A boarding stair needs the sloping length of its handrail. It joins a low post to the level rail along the landing; all three lie in one upright plane, and their tubes are 25 mm square.

From the landing's rear left corner at floor level, y forward: the low post's centre line is at y = -587.5 and ends at z = 1400. The level rail's centre line is at z = 1812 and begins at y = -4. Both neighbours are cut so that they meet the sloping length on the line halving each corner.

The steps rise 216 mm in every 300 mm. People slide a hand along the rail and may lean on it with 500 N. Used indoors. Five a year.

The two end points set a slope of 35.2°, close to the stair's own 35.8°, so the hand stays at nearly the same height above each step. The centre line is 714 mm long.

A hand should pass both corners without meeting an open tube end or a step. So the section matches its neighbours at 25 mm square, and the ends are mitred to halve each corner: 27.4° off square at the post and 17.6° at the level rail. The welds close the tube at both ends, and are ground flush where the hand slides.

Someone who leans on the rail pushes it sideways, so its full length counts. With 500 N in the middle and 714 mm between the supports, the bending moment is 500 × 0.714 / 4 = 89 N m. A wall of 3 mm gives a section modulus of about 1.6 cm³, so S355 sees about 56 MPa. Corners rounded to 4 mm are comfortable to grip. Stock tube, sawn twice in one plane, is all it takes.

The part in build123d (millimetres):

```python
"""Raking handrail.

Drawn lying along x: the origin is the end of the low post's centre line, x runs up the slope, y to the rail's upper side, and z to the stair's right.
"""

from math import atan, degrees, radians, tan
from typing import NamedTuple
from build123d import *

X, Y, Z = Vector(1, 0, 0), Vector(0, 1, 0), Vector(0, 0, 1)
DOWN = (Align.CENTER, Align.CENTER, Align.MAX)
EDGE_BREAK = 0.3  # chamfer on the cut edges that a hand meets
LIGHT = 25
STAIR_TUBE = (LIGHT, LIGHT, 3, 4)
LANDING_L = 1210
GOING = 300
RISERS = 4
HANDRAIL_Z, HANDRAIL_LOW = 1812, 1400


def place(origin, z, x=None):
    """The place whose z points along z, and whose x points along x."""
    return Plane(origin, x_dir=x, z_dir=z).location


class Member(NamedTuple):
    """A sawn tube from a to b. A mitred end lies against a face with the given normal; up is square to the mitres' plane."""
    section: tuple
    a: tuple
    b: tuple
    up: Vector = Z
    face_a: tuple = None
    face_b: tuple = None

    @property
    def way(self):
        return (Vector(self.b) - Vector(self.a)).normalized()

    @property
    def length(self):
        return (Vector(self.b) - Vector(self.a)).length

    @property
    def mitres(self):
        across = self.up.cross(self.way)
        return [-degrees(atan(Vector(n).dot(across) / Vector(n).dot(self.way))) if n else 0 for n in (self.face_a, self.face_b)]

    def at(self, side=1, x=0, y=0, z=0):
        """Its place, shifted; side -1 gives the one on the left."""
        flip = lambda v: Vector(side * v.X, v.Y, v.Z)
        return place(flip(Vector(self.a) + Vector(x, y, z)), flip(self.up) * side, flip(self.way))


LEFT = LIGHT / 2
POST_Y = (LANDING_L - LIGHT / 2, *[LIGHT / 2 - k * GOING for k in range(RISERS)])
APEX, RAIL_END = Vector(LEFT, -4, HANDRAIL_Z), Vector(LEFT, POST_Y[3], HANDRAIL_LOW)
RAKE = (APEX - RAIL_END).normalized()
RAKING_HANDRAIL = Member(STAIR_TUBE, RAIL_END, APEX, X, Z + RAKE, RAKE + Y)


def bore(d, depth):
    """A flat-bottomed hole, down from each of the current locations."""
    Cylinder(d / 2, depth, align=DOWN, mode=Mode.SUBTRACT)


member = RAKING_HANDRAIL
holes = ()
broken = False

w, h, wall, r = member.section
start, end = (tan(radians(m)) * w for m in member.mitres)
with BuildPart() as tube:
    with BuildSketch(Plane.YZ.offset(-2 * w)):
        RectangleRounded(w, h, r)
        RectangleRounded(w - 2 * wall, h - 2 * wall, r - wall, mode=Mode.SUBTRACT)
    extrude(amount=member.length + 4 * w)
    with BuildSketch():
        Polygon((-start, -w), (member.length - end, -w), (member.length + end, w), (start, w), align=None)
    extrude(amount=h, both=True, mode=Mode.INTERSECT)
    if broken:
        chamfer(tube.faces().filter_by(Plane.YZ).edges(), EDGE_BREAK)
    for at, d, depth in holes:
        with Locations(at):
            bore(d, depth)

result = tube.part
```
